One of two parallel plates that carry a robot's track. Points (x,y) in mm, seen from the spacer side; x rearward, y above ground.
- 16 mm spacer pilots: (-225,245) (-70,172) (118,165) (255,262).
- Seats: 76 mm spigot (347,203), with six M6 screws on 88 mm from 0°; 90 mm housing (495.5,146.5), loaded with 10 kN.
- M10 bolts: (118,87) (-135,122) (-58.3,239.6) (40.7,201.1) (195.3,201.1). M12: (165,329). Flush M6: (-314,158).
- M6 standoffs: (-93,207) (3,180) (110,257) (230,181) (398.5,172.4) (404.8,187.2) (406.8,161.3) (418.6,188.9).
- 20 mm collars stop after swinging: (-180,207) 14° clockwise about (-135,122); (6,80) 13° clockwise and (230,80) 13° anticlockwise about (118,87); 4° free below.
- M8 bolt (391.2,137.4), turning -10° to +20° about the housing.
- Slide, 28 mm high, at y=211, back to x=-227.
- Track inside, to clear by 15 mm: radii 79 (493,141), 39 (165,329) (288,63), 61 (-345,211) (-249,85).
- 1 kN sideways; mud; 400 yearly.

Nearly every interface is a hole or a slot in one plane, so this is a flat plate: 6 mm S355, laser-cut. Holes that locate something are drilled or reamed afterwards in one jig, and the two large seats are milled to size, because a laser edge is too rough for a housing that turns.

The housing's 10 kN presses on 90 × 6 mm, which is only 19 MPa. The thickness serves the side load and the M6 threads, which are tapped straight into the plate.

The collars run in curved slots 21 mm wide, and the slots' upper ends are the arms' stops. For the two arms at (118,87) only that upper end lies in the plate, as a notch where the lower edge dips into a saddle. The idler's slide runs in a slot that is open at the nose. The flush screw gets a countersink on the outer face.

Windows between the load paths save weight. The plate is plated black, since paint would creep under the bolts.

CAD program (CadQuery, mm):

```python
"""Mirrored frame plate."""

import math
import cadquery as cq

LUG_H = 20
IDLER = (-345, 211)
ROLLER = (165, 329)
IDLER_R = 61
AXLE_HOLE = 12.2
M6_HOLE, M6_SINK = 6.6, 13.5
PLATE_T = 6
MOUNTS = [(-225, 245), (-70, 172), (118, 165), (255, 262)]
MOUNT_PILOT = 16
FORK_TIE = (-314, 158)
ARM_PIVOT = (118, 87)
ARM_L = 112
ARM_FALL = 7
ARM_BOSS_R = 13
ARM_SWING = 13
CRANK_PIVOT, CRANK_TOP, CRANK_SWING = (-135, 122), (-180, 207), 14
PIVOT_HOLE = 10.2
SHOCK_L = 126
SHOCK_LEAN = 16
FRONT_SHOCK_RISE = 15
EYE_COLLAR = 20
SLIDE_ENDS = (-16, 78)
SLIDE_TENON = 28
IDLER_BACK = 40
JACKSHAFT, CHAIN_SLOPE = (347, 203), -23
CHAIN_PITCH = 15.875
CHAIN_TEETH = 16
CHAIN_LINKS = 36
CHAIN_SPAN = (CHAIN_LINKS - CHAIN_TEETH) / 2 * CHAIN_PITCH  # taut; it is set to a sag of 3, and has 8.8 to its cover
CUP_JOURNAL = 90
CUP_ECCENTRIC, CUP_TURN = 6, CHAIN_SLOPE - 90
LEVER_L = 102
LEVER_TURN = -65
LEVER_SWING = (-10, 20)  # moves the sprocket shaft 1 toward the jackshaft and 2 away, which takes up 1.3% of the chain
COLLAR_PCD = 88
SPOOL_SPIGOT = 76
SIDE_SCREWS = [(-93, 207), (3, 180), (110, 257), (230, 181)]
BRIDGE_SCREWS = [(x, k * y) for x, y in ((-20, 8), (-8, 15)) for k in (-1, 1)]


def toward(point, length, angle):
    return (point[0] + length * math.cos(math.radians(angle)), point[1] + length * math.sin(math.radians(angle)))


def bearing_of(a, b):
    return math.degrees(math.atan2(b[1] - a[1], b[0] - a[0]))


SPROCKET = toward(JACKSHAFT, CHAIN_SPAN, CHAIN_SLOPE)
CUP_CENTRE = toward(SPROCKET, -CUP_ECCENTRIC, CUP_TURN)
LEVER_TIE = toward(SPROCKET, LEVER_L, CUP_TURN + LEVER_TURN)
COVER_MIDDLE = toward(JACKSHAFT, CHAIN_SPAN / 2, CHAIN_SLOPE)
BOGIES = [(ARM_PIVOT[0] + k * ARM_L, ARM_PIVOT[1] - ARM_FALL) for k in (-1, 1)]
SHOCK_PIVOTS, SHOCK_FEET = [CRANK_PIVOT, ARM_PIVOT, ARM_PIVOT], [CRANK_TOP, *BOGIES]
SHOCK_HEADS = [toward(foot, SHOCK_L, angle) for foot, angle in zip(SHOCK_FEET, (FRONT_SHOCK_RISE, 90 - SHOCK_LEAN, 90 + SHOCK_LEAN))]
BRIDGE_POSTS = [toward(toward(COVER_MIDDLE, along, CHAIN_SLOPE), across, CHAIN_SLOPE + 90) for along, across in BRIDGE_SCREWS]


def outline(corners):
    """A polygon; a corner's third number is its radius."""
    face = cq.Face.makeFromWires(cq.Wire.makePolygon([cq.Vector(*c[:2]) for c in corners], close=True))
    for c in corners:
        if len(c) > 2:
            corner = min(face.Vertices(), key=lambda v: math.dist(v.toTuple()[:2], c[:2]))
            face = face.fillet2D(c[2], [corner])
    return face.outerWire()


def stop_slot(pivot, pin, swing, pin_d, play=0.4):
    """A curved slot whose ends meet a pin at rest and after its swing."""
    r, short = math.dist(pivot, pin), math.copysign(math.degrees(play / 2 / math.dist(pivot, pin)), swing)
    start = bearing_of(pivot, pin)
    first, middle, last = [start + a for a in (short, swing / 2, swing - short)]
    half, ahead = (pin_d + play) / 2, math.copysign(90, swing)
    return (
        cq.Workplane("XY")
        .moveTo(*toward(pivot, r + half, first))
        .threePointArc(toward(pivot, r + half, middle), toward(pivot, r + half, last))
        .threePointArc(toward(toward(pivot, r, last), half, last + ahead), toward(pivot, r - half, last))
        .threePointArc(toward(pivot, r - half, middle), toward(pivot, r - half, first))
        .threePointArc(toward(toward(pivot, r, first), half, first - ahead), toward(pivot, r + half, first))
        .close()
        .extrude(PLATE_T)
    )


def circle_points(pcd, count, start=45, centre=(0, 0)):
    return [toward(centre, pcd / 2, start + 360 * k / count) for k in range(count)]


COLLAR_SCREWS = circle_points(COLLAR_PCD, 6, 0, JACKSHAFT)
FRAME_BORES = [(JACKSHAFT, SPOOL_SPIGOT), (CUP_CENTRE, CUP_JOURNAL)]
FRAME_NOSE = IDLER[0] + IDLER_BACK - (IDLER_R - LUG_H) + 3  # the track's lugs pass it when the idler is drawn back
FRAME_WINDOWS = [[(-45, 200), (10, 215), (88, 215), (88, 298), (-45, 272)], [(135, 200), (180, 213), (225, 213), (225, 285), (135, 296)],
                 [(255, 142), (322, 142), (285, 178), (280, 235), (255, 235)], [(-130, 228), (-80, 228), (-80, 267), (-165, 254)],
                 [(-225, 178), (-178, 140), (-112, 148), (-112, 180)], *[[(ARM_PIVOT[0] + k * x, z) for x, z in ((28, 142), (85, 142), (85, 180), (28, 180))] for k in (-1, 1)]]


def frame_blank(stock=0):
    """The face at z = 0 lies on the spacers; stock is left in the two large bores."""
    tail, slot = CUP_JOURNAL / 2 + 10, SLIDE_TENON / 2 + 0.25
    slot_end, z = IDLER[0] + IDLER_BACK + SLIDE_ENDS[1] + 2.5, IDLER[1]
    saddle = lambda x: [(x - 32, 122, 8), (x - 19, 106, 4), (x + 19, 106, 4), (x + 32, 122, 8)]  # stops an arm, after its bump rubbers
    x, low = ARM_PIVOT[0], ARM_PIVOT[1] - ARM_BOSS_R - 1
    slack = toward(CUP_CENTRE, math.dist(CUP_CENTRE, LEVER_TIE), bearing_of(CUP_CENTRE, LEVER_TIE) + LEVER_SWING[0])
    edge = outline([(FRAME_NOSE, 188, 5), (-325, 148, 14), (-205, 135, 30), (-160, 98, 20), (-104, 99, 15), (-80, 122, 12), *saddle(BOGIES[0][0] + 1),
                    (x - 30, 122, 12), (x - 10, low, 12), (x + 10, low, 12), (x + 30, 122, 12), *saddle(BOGIES[1][0] - 1), (355, 122, 30), (388, 89, 15),
                    toward(CUP_CENTRE, tail, -90), toward(CUP_CENTRE, tail, CHAIN_SLOPE + 90), (470, 207, 80), (368, 254, 55), (262, 292, 40), (196, 318, 20), (176, 348, 14), (150, 348, 14),
                    (128, 320, 20), (-238, 265), (-324, 248, 15), (FRAME_NOSE, 234, 5),
                    (FRAME_NOSE, z + slot, 2), (slot_end, z + slot, 6), (slot_end, z - slot, 6), (FRAME_NOSE, z - slot, 2)])
    windows = [outline([(*c, 6) for c in w]) for w in FRAME_WINDOWS]
    plate = (
        cq.Workplane("XY").add(edge).toPending().extrude(PLATE_T)
        .union(cq.Workplane("XY").pushPoints([CUP_CENTRE]).circle(tail).extrude(PLATE_T))
        .cut(cq.Workplane("XY").add(windows).toPending().extrude(PLATE_T))
    )
    for pivot, foot, way, swing in zip(SHOCK_PIVOTS, SHOCK_FEET, (-1, -1, 1), (CRANK_SWING, ARM_SWING, ARM_SWING)):
        start = toward(pivot, math.dist(pivot, foot), bearing_of(pivot, foot) - 4 * way)
        plate = plate.cut(stop_slot(pivot, start, way * (swing + 4), EYE_COLLAR, 1))
    plate = plate.cut(stop_slot(CUP_CENTRE, slack, LEVER_SWING[1] - LEVER_SWING[0], 8, 0.8))

    plate = plate.faces(">Z").workplane(origin=(0, 0, 0))
    for points, d in (*[([p], d - 2 * stock) for p, d in FRAME_BORES], (MOUNTS, MOUNT_PILOT), ([ROLLER], AXLE_HOLE), ([ARM_PIVOT, CRANK_PIVOT, *SHOCK_HEADS], PIVOT_HOLE),
                      (COLLAR_SCREWS, M6_HOLE), (SIDE_SCREWS + BRIDGE_POSTS, 6)):  # the last are tapped M6
        plate = plate.pushPoints(points).hole(d)
    return plate.pushPoints([FORK_TIE]).cskHole(M6_HOLE, M6_SINK, 90)  # sunk: the idler passes over it


stock = 0

left = frame_blank(stock)

result = left.mirror("XY")
```
